- Closes the lower end of a telescopic arm's inner tube, and is that end's sliding bearing inside the outer tube.
- Inner tube: faceted oval, 26 × 18 mm, with a front channel 12 mm wide and 1 mm deep; bore 20.9 × 10.1 mm.
- A 3 mm cross pin passes front to back, 8 mm above the tube's end.
- Outer tube: 0.5 mm larger than the inner all round, same form, anodised aluminium.
- Travel: 250 mm, by hand, often with grit about.
- Side load: about 660 N across the wide direction when the user pushes hardest.
- The two tubes must not touch; the plug must not work loose.
- Two per tool, so 80,000 a year.

Acetal slides on anodised aluminium without grease and hardly swells in the wet, so it suits a bearing with a small clearance.

The head is 8 mm long and follows the tube's oval, channel included. It stands 0.27 to 0.35 mm proud, which leaves 0.15 mm to the outer tube at its widest, so plastic touches before metal does. The 660 N falls on a side face that is flat over 8 × 8.8 mm between its rounded corners, or 9.4 MPa on average; the taper brings its lower edge to bear first.

A 16 mm stem goes up the bore. At its root it is 0.04 mm oversize on each side and it tapers by 0.6°, so it starts easily and ends tight. The cross pin then secures it.

Head and stem are hollowed from below to walls of about 2 mm, and 1.3 mm behind the head's channel, so that the plug does not sink and lose its size. It is moulded along its axis and gated on the stem's end, where a gate mark touches nothing. The cross hole lies across the mould's pull, so it is drilled through the tube's own holes once the plug is driven home.

CAD program (CadQuery, mm):

```python
"""Guide plug."""

from math import hypot, radians, tan
import cadquery as cq

DRAFT = 0.6  # degrees, on the outsides of head and stem
LEAN = tan(radians(DRAFT))
PLATE, PLATE_GAP = 5, 0.1  # the inner tube's bore is as deep as two of the tool's steel plates and the gap between them
TANG_WIDTH = 21
TANG_PRESS = 0.1
TUBE_WIDTH, TUBE_FLAT, TUBE_R = 26, 14.5, 2
TUBE_DEPTH, TUBE_SIDE, BORE_WIDTH, BORE_DEPTH = 18, 11, TANG_WIDTH - TANG_PRESS, 2 * PLATE + PLATE_GAP
CHANNEL_WIDTH, CHANNEL_DEPTH = 12, 1
TUBE_PLAY = 0.5
GUIDE_PLAY = 0.15
PLUG_HEAD = 8
PLUG_STEM = 16
PLUG_PIN_AT = 8
PIN_D = 3
CRUSH = 0.04


def mirrored(half):
    """An outline from one half, and its mirror image across x = 0."""
    return half + [(-x, y, r) for x, y, r in half[::-1]]


def outline(corners):
    face = cq.Face.makeFromWires(cq.Wire.makePolygon([cq.Vector(x, y, 0) for x, y, _ in corners], close=True))
    for x, y, radius in corners:
        at = cq.Vector(x, y, 0)
        corner = min(face.Vertices(), key=lambda v: (v.Center() - at).Length)
        face = face.fillet2D(radius, [corner])
    return face.outerWire()


def oval(grow=0.0, channel=False):
    """The tubes' faceted section, grown all round, with or without the front channel."""
    dx, dy = TUBE_WIDTH - TUBE_FLAT, TUBE_DEPTH - TUBE_SIDE
    fx, fy = dx / hypot(dx, dy), dy / hypot(dx, dy)
    flat, side = TUBE_FLAT / 2 + grow * fy / (1 + fx), TUBE_SIDE / 2 + grow * fx / (1 + fy)
    x, y, r = TUBE_WIDTH / 2 + grow, TUBE_DEPTH / 2 + grow, TUBE_R + grow
    step = [(CHANNEL_WIDTH / 2 - grow - CHANNEL_DEPTH / 2 + k * CHANNEL_DEPTH, -y + (1 - k) * CHANNEL_DEPTH, 0.4) for k in (0, 1)] if channel else []
    return mirrored([*step, (flat, -y, r), (x, -side, r), (x, side, r), (flat, y, r)])


def rounded(width, depth, radius):
    return cq.Sketch().rect(width, depth).vertices().fillet(radius)


def plug_hollow():
    base = cq.Workplane("XY", origin=(0, 0, -PLUG_HEAD))
    core = base.placeSketch(rounded(BORE_WIDTH - 4, BORE_DEPTH - 4, 1)).extrude(PLUG_HEAD + PLUG_STEM - 2, taper=1)
    mouth = outline(oval(-1.9)).moved(cq.Location(cq.Vector(0, 0, -PLUG_HEAD)))
    return core.union(
        cq.Workplane("XY", origin=(0, 0, -PLUG_HEAD)).newObject([mouth]).toPending().extrude(PLUG_HEAD - 2, taper=1)
    )


head_top = outline(oval(TUBE_PLAY - GUIDE_PLAY - PLUG_HEAD * LEAN, channel=True))
head_end = head_top.offset2D(PLUG_HEAD * LEAN, "intersection")[0].moved(cq.Location(cq.Vector(0, 0, -PLUG_HEAD)))
head = cq.Workplane(obj=cq.Solid.makeLoft([head_top, head_end]))

stem = (
    cq.Workplane("XY")
    .placeSketch(rounded(BORE_WIDTH + 2 * CRUSH, BORE_DEPTH + 2 * CRUSH, 1))
    .extrude(PLUG_STEM, taper=DRAFT)
)
pin = cq.Workplane("XZ", origin=(0, 0, PLUG_PIN_AT)).circle(PIN_D / 2).extrude(BORE_DEPTH, both=True)

result = head.union(stem).cut(plug_hollow()).cut(pin)
```
